- Guides the compression spring of a robot's leg, leads the leg's 1 mm cord down its middle, and limits the stroke.
- Datum: the face of the end cap that the spring pushes on; distances run from there toward the hip.
- Spring: 16.5 mm outside, 1.7 mm wire, about 10.4 coils in all, 42 mm long at rest, up to 65 N.
- It slides in two fixed polymer bushes of 10 mm bore. Their outer flange faces lie at 42 and 77 mm at rest.
- Stroke from rest: 18 mm toward the hip and 2.5 mm back, each with a positive stop.
- The hip pin's near side lies at 104.5 mm.
- The end cap has a socket 10.1 mm wide and 11.3 mm deep, with a 2.8 mm screw hole through each of two opposite sides, 6.5 mm behind the datum, and must come off for service.
- Outdoors, dry; four a year.

The part must slide in 10 mm bushes and stop at two exact places, so I turn it from drawn aluminium tube, 12 mm outside with a 5 mm bore for the cord. Two chuckings do it.

The tube's full diameter stays as a collar from 0 to 24 mm. After 18 mm of stroke its shoulder meets the bush flange at 42 mm. The spring is then 24 mm long, against about 17.7 mm with its coils closed, so the collar stops the stroke and not the wire. The collar also centres the spring, with 0.55 mm all round.

The rest runs at 10 mm diameter. A clip groove starts at 79.5 mm, which gives the 2.5 mm of return travel before the clip meets the front bush. The end lies at 83 mm and stays 3.5 mm short of the hip pin at full stroke.

Behind the datum, a spigot 11 mm long enters the cap. A cross hole through it is tapped M2.5 for two screws. The bore's front edge is chamfered where the cord leaves.

CAD program (OpenSCAD, mm):

```openscad
// Spring guide. A tube for the main cord. Its shoulder ends the stroke before the coils close.

$fn = 96;

SLEEVE_LIP = 1;
BARREL_FROM = 30;
BARREL_TO = 63;
SPRING_L = 42;
SPRING_SEAT = BARREL_TO + SLEEVE_LIP;
STROKE_IN = 18;
STROKE_OUT = 2.5;
GUIDE_D = 12;
GUIDE_RUN = 10;
GUIDE_BORE = 5;
GUIDE_SPIGOT = 11;
GUIDE_EDGE = 0.5;
CLIP_GROOVE = 8;
CLIP_GROOVE_W = 1.05;
CLIP_Z = SPRING_L + SPRING_SEAT - BARREL_FROM + SLEEVE_LIP + STROKE_OUT;
GUIDE_END = CLIP_Z + 3.5;
CAP_SCREW_Z = -6.5;
CAP_SCREW_D = 2.5;

bore = GUIDE_BORE / 2;
run = GUIDE_RUN / 2;
pilot = GUIDE_D / 2;
shoulder = SPRING_L - STROKE_IN;
groove = CLIP_Z + CLIP_GROOVE_W;

module guide() {
    difference() {
        rotate_extrude()
            polygon([
                [bore, -GUIDE_SPIGOT],
                [run - GUIDE_EDGE, -GUIDE_SPIGOT],
                [run, GUIDE_EDGE - GUIDE_SPIGOT],
                [run, 0],
                [pilot, 0],
                [pilot, shoulder],
                [run, shoulder],
                [run, CLIP_Z],
                [CLIP_GROOVE / 2, CLIP_Z],
                [CLIP_GROOVE / 2, groove],
                [run, groove],
                [run, GUIDE_END - GUIDE_EDGE],
                [run - GUIDE_EDGE, GUIDE_END],
                [bore + GUIDE_EDGE, GUIDE_END],
                [bore, GUIDE_END - GUIDE_EDGE]
            ]);

        translate([0, 0, CAP_SCREW_Z])
            rotate([90, 0, 0])
                cylinder(d = CAP_SCREW_D, h = GUIDE_D, center = true);
    }
}

guide();
```
